At the robot's wrist, an iron body tilts between two soft aluminium cheeks. Chips and scale that fall into the gap could gouge the far cheek's inner face. Give that face a replaceable shield.

Take the tilt axis as the centre, x forward and z up. The gap between the flat cheek and the tilting body is 6 mm. A 100 mm trunnion crosses it on the axis, through a 126 mm opening in the cheek. Four M5 threads lie on a 170 mm circle at 45°.

The cheek ends in a front arc of R176, centred at x = -2. Its flanks are R1100 and reach z = ±181. At the rear, a cross wall with a thin plate on it ends at x = -247.

The body tilts 120° each way. Surroundings: dust and oil mist. One per robot, 150 a year.

With 6 mm between cheek and body, the shield has to be thin and free of screw heads. I use 3 mm S235 sheet, which leaves 3 mm for the moving body. Four M5 screws sit in 90° countersinks 11.2 mm wide. These go 2.85 mm deep, just within the sheet, so the heads lie flush.

The outline follows the cheek 10 mm inside its edge, so the sheet's rim doesn't stand out where a hose could catch. It begins at x = -240, 7 mm clear of the plate on the cross wall. It is about 404 mm long and 341 mm high.

The body sweeps the upper part of the cheek's face too when it tilts up, so the sheet's top follows the cheek as its bottom does, up to z = 171. A straight top edge 100 mm above the axis would leave up to 81 mm of the face bare.

A 128 mm hole leaves the cheek's 126 mm opening free, and clears the trunnion by 14 mm all round.

Laser cutting gives this outline without tooling. The screw holes are then drilled and countersunk in a jig, the open edges broken, and the sheet painted.

CAD program (CadQuery, mm):

```python
"""Cheek guard.

The tilt axis is at x = 1120, y = 0. Here y points up, and z runs from the cheek's face at 0 toward the tilting body.
"""

import math
import cadquery as cq

FOREARM_LENGTH = 1120
CLEAR = {3: 3.4, 4: 4.5, 5: 5.5, 6: 6.6, 8: 9, 10: 11, 12: 13.5, 16: 17.5, 20: 22, 24: 26}


WRIST_BEARING_OUTSIDE = 140
EGG = (665, 112), (1118, 176), 1100  # the cheeks and covers: rear circle, front circle, radius of the flanks
CROTCH = 870
GUARD_THICK = 3
GUARD_BOLT_CIRCLE = 170


def guard_outline(by):
    """The front of the cheeks' outline, moved in by so much and cut off square behind the crotch."""
    (x1, r1), (x2, r2), flank = EGG
    x = ((flank - r1) ** 2 - (flank - r2) ** 2 + x2 ** 2 - x1 ** 2) / (2 * (x2 - x1))
    z = math.sqrt((flank - r1) ** 2 - (x - x1) ** 2)
    joint = math.atan2(z, x2 - x)
    end = math.acos((CROTCH + 10 - x) / (flank - by))

    def flank_point(angle, side):
        return x + (flank - by) * math.cos(angle), side * ((flank - by) * math.sin(angle) - z)

    mid = (joint + end) / 2
    return (
        cq.Workplane("XY")
        .moveTo(*flank_point(end, -1))
        .threePointArc(flank_point(mid, -1), flank_point(joint, -1))
        .threePointArc((x2 + r2 - by, 0), flank_point(joint, 1))
        .threePointArc(flank_point(mid, 1), flank_point(end, 1))
        .close()
    )


def make_cheek_guard():
    return (
        guard_outline(10)
        .moveTo(FOREARM_LENGTH, 0)
        .circle(WRIST_BEARING_OUTSIDE / 2 - 6)
        .extrude(GUARD_THICK)
        # screws
        .faces(">Z")
        .workplane(origin=(FOREARM_LENGTH, 0, 0))
        .polarArray(GUARD_BOLT_CIRCLE / 2, 45, 360, 4)
        .cskHole(CLEAR[5], 11.2, 90)
    )


result = make_cheek_guard()
```
